- Lies between a turning clamp screw and the strands of a wire, so that the tip can't cut them.
- Datum: axis of a round terminal, 6 mm across; z 0 at its back face, positive into the terminal; y toward the screw.
- Wire pocket: 3.2 mm wide, 7.5 mm deep, centred at y −0.75. Stranded wire of 0.75 to 2.5 mm² must still enter when the screw is backed off.
- Screw: M3 along y at z 4, about 830 N when tight.
- Room round the terminal: 3.4 mm from the axis toward the screw, ±3.2 mm sideways. Behind it, a groove 2.6 mm wide and 1.2 mm deep with its floor at z −1.4, which must stop terminal and protector from turning.
- It has to stay in place with no wire fitted, and follow the screw when the wire is changed.
- 1,200,000 a year.

One small strip can do all of this if it clips round the back of the terminal. It is 0.3 mm phosphor bronze, which bends in with the screw and springs back, stamped in a progressive die and nickel plated.

The outer end is a 5 mm square pad with a 3.2 mm hole. The screw passes through it, so the piece can't fall out. From the pad a leg 2.2 mm wide runs back, round the terminal and into the pocket. It fits the 2.6 mm groove, which keeps it and the terminal from turning. The bends have an inside radius of 0.9 mm, three times the thickness, and stand 1.2 mm behind the terminal.

The inner leg lies just above the axis and ends 2.5 mm beyond the screw's centre, so the tip always lands on metal. Below it 2.4 mm of pocket stays open for the wire.

CAD program (OpenSCAD, mm):

```openscad
// Wire protector. Clips round the back of a contact: the screw passes through its pad and presses its inner leg on the strands.
// z = 0 lies at the terminal's front end, 10 mm in from its back face; so the back face is at z = -10.

$fn = 96;

TERMINAL_D = 6;
TERMINAL_L = 10;
CLAMP_Z = -6;
// wire protector; the screw closes it to 0.65 mm2
LEAF_T = 0.3;
LEAF_W = 2.2;
LEAF_Y = 0.35;
LEAF_BEND = 0.9;
LEAF_PAD = 5;
LEAF_HOLE_D = 3.2;

LEAF_BACK = -TERMINAL_L - LEAF_BEND - LEAF_T;  // outer face of the back
LEAF_TOP = CLAMP_Z + LEAF_PAD / 2;
eps = 0.01;

// A U-shaped area with corners of radius r about the centres of the two bends.
module bend_area(r, top) {
    hull()
        for (y = [LEAF_Y + LEAF_BEND, TERMINAL_D / 2 - LEAF_BEND])
            translate([y, -TERMINAL_L]) {
                circle(r);
                translate([-r, 0]) square([2 * r, top + TERMINAL_L]);
            }
}

// The section of the bent strip, y across and z up.
module bent() {
    difference() {
        bend_area(LEAF_BEND + LEAF_T, LEAF_TOP);
        bend_area(LEAF_BEND, LEAF_TOP + eps);
    }
}

// The room that the narrow strip and the wide pad take up.
module outline() {
    translate([-LEAF_W / 2, 0, LEAF_BACK - eps])
        cube([LEAF_W, TERMINAL_D, LEAF_TOP - LEAF_BACK + 2 * eps]);
    translate([-LEAF_PAD / 2 - eps, TERMINAL_D / 2 - eps, CLAMP_Z - LEAF_PAD / 2])
        cube([LEAF_PAD + 2 * eps, LEAF_T + 2 * eps, LEAF_PAD + eps]);
}

module leaf() {
    difference() {
        intersection() {
            rotate([90, 0, 90])
                linear_extrude(LEAF_PAD, center = true)
                    bent();
            outline();
        }
        // screw hole, through the pad only
        translate([0, TERMINAL_D / 2 - eps, CLAMP_Z])
            rotate([-90, 0, 0])
                cylinder(d = LEAF_HOLE_D, h = LEAF_T + 2 * eps);
    }
}

leaf();
```
